The hub joins the output cup of a strain wave gear to a robot's arm and carries the inner race of the elbow's bearing.

Datum: the race's end on the gear's side; plus points to the arm.

- Bearing: crossed roller, bore 50 mm, from 0 to 13 mm; inner race 63 mm outside. The arm must clamp this race.
- Cup: seats at −7 mm on a face of 32 mm, centred by a 16 mm bore 5 mm deep, with six M4 screws on a 24 mm circle.
- Arm: 16 mm centring bore, six M5 screws on a 38 mm circle, and a 4 mm dowel on that circle, midway between two screws.
- A half-ring sensor flag, 4 mm thick, lies round the 32 mm face against a seat at −5 mm, with two M3 screws on a 43 mm circle, 60° and 120° clockwise from the dowel as seen from the arm.
- Peak torque 38 N m, tilting moment 25 N m.
- Cup and bearing must run true. 400 a year.

Running true decides how this is made. The hub is turned from C45 steel; then the cup's pilot and the bearing's seat are ground in one setting, so they share one axis.

A 60 mm shoulder, 5 mm thick, backs the inner race and stays inside its 63 mm. On the other side the hub ends 0.15 mm short of the race, so the arm's screws clamp the race and not the hub.

At peak torque each cup screw carries 38 / 0.012 / 6 = 530 N, each arm screw 330 N. The body is solid, so threads can enter from both ends: the arm's are turned 30° from the cup's and keep about 6 mm of steel between them. The cup's pilot is 4.5 mm long and ends within the cup's 5 mm bore.

The model, in build123d:

```python
"""Elbow hub. The brief's datum, the race's end on the gear's side, lies at z = -6; +z points to the arm."""

import math
from dataclasses import dataclass
from types import SimpleNamespace
from build123d import *

ELBOW_RANGE = 147
DRAFT = 1  # degrees; only a default of lean(), not used on this turned part
FIT = 0.04  # comes off a pilot that has no fit of its own
PITCH = {2.5: 0.45, 3: 0.5, 4: 0.7, 5: 0.8, 6: 1, 8: 1.25}
MOTOR_100 = SimpleNamespace(side=40, length=92, flange=5, pilot=30, pilot_h=2.5, circle=46, screw=4, shaft=8, shaft_l=25, key=2, end_screw=3, brake=False)
BEARING_W = 13
HUB_PILOT_H = 4.5
NIP = 0.15  # ring and hub stop short by this, so that their screws clamp the bearing
CUP_FIT = 0.015
ARM_GAP = 0.5
HUB_WALL = 26.5
CAM_HUB_WALL = 7
FLAG_T = 4


@dataclass(eq=False)
class Stop:
    """A sleeved bolt on the ring runs in a groove of the arm. A lug ends the groove, with a urethane pad on each side."""

    swing: float  # degrees each way
    margin: float  # degrees past that, where the sleeve meets a pad
    circle: float
    bolt_at: float  # degrees on the ring; the lug lies opposite
    bolt: int
    sleeve_d: float
    sleeve_h: float
    groove_w: float
    groove_h: float
    lug: float  # degrees from the lug's middle to the centre of each end of the groove
    pad_w: float
    keeper: float  # degrees from the lug's middle to each end of the pads' keeper


@dataclass(eq=False)
class Home:
    """A half ring on the hub passes a sensor in the housing's wall, which is set from outside. The ring's edge marks the middle of the range."""

    flag_d: float
    bevel: float  # of the flag's rim, where the sensor looks at it aslant
    tilt: float  # degrees, of the sensor from the level
    seat: float  # from the flag to the face under the sensor's lock nut


@dataclass(eq=False)
class Joint:
    """A strain wave joint. z = 0 is the housing's face, +z points to the arm that it turns, +x to the middle of its range."""

    bore: float  # crossed roller bearing
    outside: float
    sunk: float  # the bearing's depth in the housing
    ring_d: float
    ring_h: float
    ring_circle: float
    stop: Stop
    home: Home
    arm_screw: int
    arm_circle: float
    cup_d: float
    cup_l: float
    cup_boss: float
    cup_screw: int
    cup_circle: float
    pilot: float
    spline_d: float
    spline_w: float
    spline_screw: int
    spline_circle: float
    web_d: float
    web: float  # between the circular spline and the motor flange
    flange_t: float
    motor: SimpleNamespace

    def __post_init__(self):
        self.hub_face = BEARING_W - self.sunk
        self.arm_face = self.ring_h + ARM_GAP
        self.cup_top = -self.sunk - 7
        self.spline_seat = self.cup_top - self.cup_l
        self.flange_seat = self.spline_seat - self.web
        self.motor_face = self.flange_seat - self.flange_t
        self.cam_top = self.motor_face + self.motor.shaft_l
        self.cam_hub = self.motor.shaft + 2 * CAM_HUB_WALL
        self.arm_seat = self.hub_face + HUB_WALL
        self.flag_low = self.cup_top - FLAG_T / 2


ELBOW_STOP = Stop(swing=ELBOW_RANGE, margin=1, circle=90, bolt_at=140, bolt=8, sleeve_d=13, sleeve_h=4, groove_w=14, groove_h=13, lug=15, pad_w=11, keeper=15)
ELBOW_HOME = Home(flag_d=69, bevel=3.5, tilt=45, seat=21)
ELBOW = Joint(bore=50, outside=80, sunk=6, ring_d=108, ring_h=10, ring_circle=92, stop=ELBOW_STOP, home=ELBOW_HOME, arm_screw=5, arm_circle=38,
              cup_d=49, cup_l=33.5, cup_boss=32, cup_screw=4, cup_circle=24, pilot=16,
              spline_d=70, spline_w=7.5, spline_screw=3, spline_circle=62, web_d=54, web=9, flange_t=7, motor=MOTOR_100)


def lean(height, angle=DRAFT):
    return height * math.tan(math.radians(angle))


def polar(r, angle, x=0, y=0):
    return x + r * math.cos(math.radians(angle)), y + r * math.sin(math.radians(angle))


def circle(d, count, start=0, x=0, y=0):
    return [polar(d / 2, start + 360 * k / count, x, y) for k in range(count)]


def up(z):
    return Plane.XY.offset(z)


def down(z):
    """A face that looks down; its y runs against the piece's."""
    return Plane((0, 0, z), x_dir=(1, 0, 0), z_dir=(0, 0, -1))


def polygon(points, r=0):
    area = sum(a[0] * b[1] - b[0] * a[1] for a, b in zip(points, points[1:] + points[:1]))
    with BuildSketch() as sketch:
        Polygon(*(points if area > 0 else points[::-1]), align=None)
        if r:
            fillet(sketch.vertices(), r)
    return sketch.sketch


def spin(points, mode=Mode.ADD, x=0):
    """Revolves a half section (r, z) about an upright axis."""
    revolve(Pos(x, 0, 0) * Plane.XZ.location * polygon(points), Axis((x, 0, 0), (0, 0, 1)), mode=mode)


def stepped(z, *steps, edge=0.5, bore=False):
    """The line (r, z) of a turned outside or bore, from steps (diameter, up to z); edges that stand out are chamfered."""
    way, line = -1 if bore else 1, []
    for k, (d, top) in enumerate(steps):
        proud = [not 0 <= n < len(steps) or way * (d - steps[n][0]) > 2 * edge for n in (k - 1, k + 1)]
        r = d / 2
        line += [(r - way * edge, z), (r, z + edge)] if edge and proud[0] else [(r, z)]
        line += [(r, top - edge), (r - way * edge, top)] if edge and proud[1] else [(r, top)]
        z = top
    return line


@dataclass
class Section:
    """A turned piece: its outside and its bore, both from the bottom up."""

    outside: list
    bore: list = None

    def spin(self):
        spin(self.outside + (self.bore[::-1] if self.bore else [(0, self.outside[-1][1]), (0, self.outside[0][1])]))


@dataclass
class Holes:
    """Like holes in one face, whose z points out of the metal. Threads are drawn at their major diameter."""

    face: Plane
    spots: list
    d: float
    depth: float
    blind: bool = False
    pitch: float = 0
    reamed: bool = False
    counterbore: tuple = ()  # diameter, depth
    countersink: float = 0
    point: float = 140  # of the drill

    @property
    def drill_d(self):
        return round(self.d - (self.pitch or 0.2 * self.reamed), 1)

    @property
    def drill_depth(self):
        """To the end of the full diameter."""
        return self.depth + self.blind * (round(2 * self.pitch, 1) or self.reamed)

    def places(self, lift=0):
        return [self.face.location * Pos(x, y, lift) for x, y in self.spots]

    def threads(self):
        return [{"male": False, "d": self.d, "pitch": self.pitch, "from": p.position, "to": (p * Pos(0, 0, -self.depth)).position} for p in self.places()]

    def shape(self):
        r, core = self.d / 2, self.drill_d / 2
        line = [(r, 0)]
        if self.counterbore:
            line = [(self.counterbore[0] / 2, 0), (self.counterbore[0] / 2, -self.counterbore[1]), (r, -self.counterbore[1])]
        if self.countersink:
            line = [(self.countersink / 2, 0), (r, r - self.countersink / 2)]
        line += [(r, -self.depth)]
        if self.blind and core < r:
            line += [(core, -self.depth), (core, -self.drill_depth)]
        with BuildPart() as hole:
            spin([(0, 0), *line, (0, -self.drill_depth - self.blind * lean(core, 90 - self.point / 2))])
        return hole.part


def tapped(face, spots, size, depth, blind=True, pitch=0):
    return Holes(face, spots, size, depth, blind, pitch or PITCH[size])


def drill(*groups):
    for holes in groups:
        shape = holes.shape()
        with Locations(*holes.places()):
            add(shape, mode=Mode.SUBTRACT)


def turned_piece(section, *holes):
    with BuildPart() as piece:
        section.spin()
        drill(*holes)
    return piece.part


def cup_screws(j):
    return circle(j.cup_circle, 6)


def arm_screws(j):
    return circle(j.arm_circle, 6, 30)


def hub_section(j, stock=0):
    """The cup's pilot and the bearing's seat are ground in one setting; stock is left on them for it."""
    return Section(stepped(j.cup_top - HUB_PILOT_H, (j.pilot - CUP_FIT + stock, j.cup_top), (j.cup_boss, j.flag_low + FLAG_T), (j.bore + 10, -j.sunk), (j.bore + stock, j.hub_face - NIP),
                           (j.pilot - FIT, j.hub_face + HUB_PILOT_H)))


def dowel_hole(j, face, depth):
    return Holes(face, [(j.arm_circle / 2, 0)], 4, depth, True, reamed=True)


def flag_screws(j):
    """In a face that looks down."""
    return circle(j.bore - 7, 6)[1:3]


def hub_holes(j):
    """Screws of the cup, screws of the arm, dowel, screws of the flag."""
    face = up(j.hub_face - NIP)
    return [tapped(down(j.cup_top), cup_screws(j), j.cup_screw, 9.5), tapped(face, arm_screws(j), j.arm_screw, 10), dowel_hole(j, face, 6),
            tapped(down(j.flag_low + FLAG_T), flag_screws(j), 3, 7)]


result = turned_piece(hub_section(ELBOW), *hub_holes(ELBOW))
```
